Where teeth pierce a cable's insulation, water must stay out. One seal on each of two facing nylon jaws does this; both have one shape, so 600,000 are needed a year.

Datum: x is the clamping direction, y runs along the cables, z across them.

- Jaw face at x 13.5, 30.3 mm wide in y; the facing seal meets this one at x 16.
- Channels and slots for snap arms open in the face, above z -4.5: from y ±13.4 outward on one jaw, from ±13.15 on the other. Nearer the middle, one jaw has channels that reach out to y ±7.75.
- Grooves: R7.5 at z -14, bottom x 9.5; R6 at z 13.5, bottom x 10.4.
- Cables 7 to 16 mm in the first, 4.3 to 11.5 mm in the second.
- Toothed blades, 1.5 mm thick, at y ±10. Points reach 4 mm above the groove bottoms within 0.7 mm of centre; side teeth reach up to 4.7 mm.
- The points need room for grease.
- A 12 mm spring stands on the face at y 0, z 0.
- No leak path may lead from blade to spring.

A separate pad would leave a joint behind it, so the seal is moulded onto the jaw in an elastomer that bonds to nylon.

In each groove its surface stands 4.9 mm above the hard bottom. That puts 0.9 mm over the points and keeps the side teeth buried, so they come through only where rubber is already pressed on the cable. Round the points a well 2.2 mm across holds grease; even a 4.3 mm cable covers it.

The seal is 26 mm wide, which leaves 2.15 mm of bare jaw at each end for the tool to shut on, but only 0.15 to 0.7 mm beside the channels and arm slots. There the tool must reach into them and shut on their walls too, or rubber will flash in round the arms. The middle 16 mm is open. This clears the spring and gives the squeezed rubber somewhere to bulge. A narrow tie at the outer lip of the larger groove joins the two strips, so they fill as one shot. Between the grooves the rubber is a 1.4 mm web.

The model, in FreeCAD:

```python
"""Upper seal."""

import math
import FreeCAD as App
import Part
from FreeCAD import Vector

DRAFT = 0.5
JAW_H = 44
MID_X = 16
FACE_X = 13.5
CABLE_Z = 13.5
AXIS_Z = JAW_H / 2
MAIN = (-14, 7.5, 9.5)  # groove: z, radius, x of its bottom
BRANCH = (CABLE_Z, 6, 10.4)
GROOVES = (MAIN, BRANCH)
BLADE_T, BLADE_Y, BLADE_BACK = 1.5, 10, 3  # four bridges of 12 mm2
TOOTH_PROUD, TOOTH_H, TOOTH_TIP, FLANK = 4, 2.8, 0.2, 0.2
GULLET, GULLET_H = 1.2, 2  # wide enough for the die, deep enough for the thickest insulation
POINT_PITCH, NOTCH = 1.2, 0.7  # the middle tooth has two points; a thin core lies in the notch and bears on its floor
RISE = 0.55  # of the side teeth: those of the branch butt with the points 1.1 to 1.4 apart, which spares a 4 mm2 core
SIDE_TEETH = {MAIN: (TOOTH_TIP, 0), BRANCH: (1.6, 8)}  # width of their tops; lean of the outer one, because the jaws tilt on unequal cables
TOOTH_BACK = {MAIN: 2, BRANCH: 0.5}  # run of a side tooth's outer flank, which braces it against the round core
SEAL_W, SEAL_LEAN = 26, 1.1
SKIN = 0.9  # over the points; it buries the side teeth, which come through only where the rubber is pressed round them
WELL = 2.2  # holds grease on the middle tooth; the thinnest cable covers it
SEAL_WEB, SEAL_RELIEF, SEAL_TIE = 1.4, 16, -18.7  # open between the blades, so that the pads can bulge


def rounded_rectangle(x, y, z, width, height, corner):
    """A wire across the x axis, centred on this point."""
    dy, dz = width / 2 - corner, height / 2 - corner
    arcs = []
    for start, cy, cz in ((0, y + dy, z + dz), (90, y - dy, z + dz), (180, y - dy, z - dz), (270, y + dy, z - dz)):
        angles = [math.radians(start + turn) for turn in (0, 45, 90)]
        arcs.append([Vector(x, cy + corner * math.cos(a), cz + corner * math.sin(a)) for a in angles])
    edges = []
    for arc, following in zip(arcs, arcs[1:] + arcs[:1]):
        edges.append(Part.Arc(*arc).toShape())
        edges.append(Part.LineSegment(arc[2], following[0]).toShape())
    return Part.Wire(edges)


def block(x0, x1, width, z0, z1, y=0, corner=0.8):
    """A block that has this section at x0 and narrows by the draft toward x1."""
    inset = abs(x1 - x0) * math.tan(math.radians(DRAFT))
    z, height = (z0 + z1) / 2, z1 - z0
    near = rounded_rectangle(x0, y, z, width, height, corner)
    far = rounded_rectangle(x1, y, z, width - 2 * inset, height - 2 * inset, corner - inset)
    return Part.makeLoft([near, far], True, True)


def half_chord(radius, depth):
    return math.sqrt(depth * (2 * radius - depth))


def upper_inserts():
    blade = make_blade()
    return [blade.translated(Vector(0, y, 0)) for y in (-BLADE_Y, BLADE_Y)]


def comb(groove):
    """Corners of the teeth in one groove: a middle tooth with two points, between two side teeth."""
    (z, _, bottom), (land, lean) = groove, SIDE_TEETH[groove]
    tip, point = bottom + TOOTH_PROUD, (POINT_PITCH + TOOTH_TIP) / 2
    root, floor, side = tip - TOOTH_H, tip - GULLET_H, point + FLANK + GULLET
    corners, slope = [], math.tan(math.radians(lean))
    for way, fall in ((-1, 0), (1, slope)):
        top = [(tip + RISE + side * slope / 2 - at * fall, at) for at in (side, side + land)]
        half = [(tip - NOTCH, TOOTH_TIP / 2), (tip, point - TOOTH_TIP), (tip, point), (floor, point + FLANK), (floor, side),
                *top, (root, side + land + TOOTH_BACK[groove])]
        corners += [(x, z + way * at) for x, at in half[::way]]
    return corners


def blade_outline():
    """Corners of a blade in the flat: a bridge with a comb at each end."""
    front = comb(MAIN) + comb(BRANCH)
    return [(BLADE_BACK, front[0][1]), *front, (BLADE_BACK, front[-1][1])]


def make_blade():
    points = [Vector(x, -BLADE_T / 2, z) for x, z in blade_outline()]
    flat = Part.Face(Part.makePolygon(points + points[:1]))
    blade = flat.extrude(Vector(0, BLADE_T, 0))
    back = [e for e in blade.Edges
            if abs(e.CenterOfMass.x - BLADE_BACK) < 1e-4 and abs(e.CenterOfMass.y) < 1e-4]
    return blade.makeFillet(BLADE_T, back)


def well(z, bottom, y):
    return block(bottom + TOOTH_PROUD + SKIN + 0.2, bottom + TOOTH_PROUD - NOTCH / 2, WELL, z - WELL / 2, z + WELL / 2, y, 0.4)


def seal_form():
    seal = Part.makeBox(SEAL_WEB, SEAL_W, 2 * CABLE_Z, Vector(FACE_X, -SEAL_W / 2, -CABLE_Z))
    pads, cables = [], []
    for z, radius, bottom in GROOVES:
        half = half_chord(radius, FACE_X - bottom)
        y = -SEAL_W / 2
        start, end = Vector(FACE_X, y, z + half), Vector(FACE_X, y, z - half)
        bed = Part.Arc(start, Vector(bottom, y, z), end).toShape()
        sides = Part.makePolygon([end, Vector(MID_X, y, z - half + SEAL_LEAN), Vector(MID_X, y, z + half - SEAL_LEAN), start])
        pads.append(Part.Face(Part.Wire([bed, *sides.Edges])).extrude(Vector(0, SEAL_W, 0)))
        cables.append(Part.makeCylinder(radius, SEAL_W, Vector(bottom + TOOTH_PROUD + SKIN + radius, y, z), Vector(0, 1, 0)))
    seal = seal.multiFuse(pads).removeSplitter().cut(cables)
    seal = seal.cut(block(MID_X, BLADE_BACK, SEAL_RELIEF, SEAL_TIE, AXIS_Z, corner=0.8))
    return seal.cut([well(z, bottom, y) for z, _, bottom in GROOVES for y in (-BLADE_Y, BLADE_Y)])


form = seal_form()
inserts = upper_inserts()

result = form.cut(inserts).removeSplitter()
Part.show(result)
```
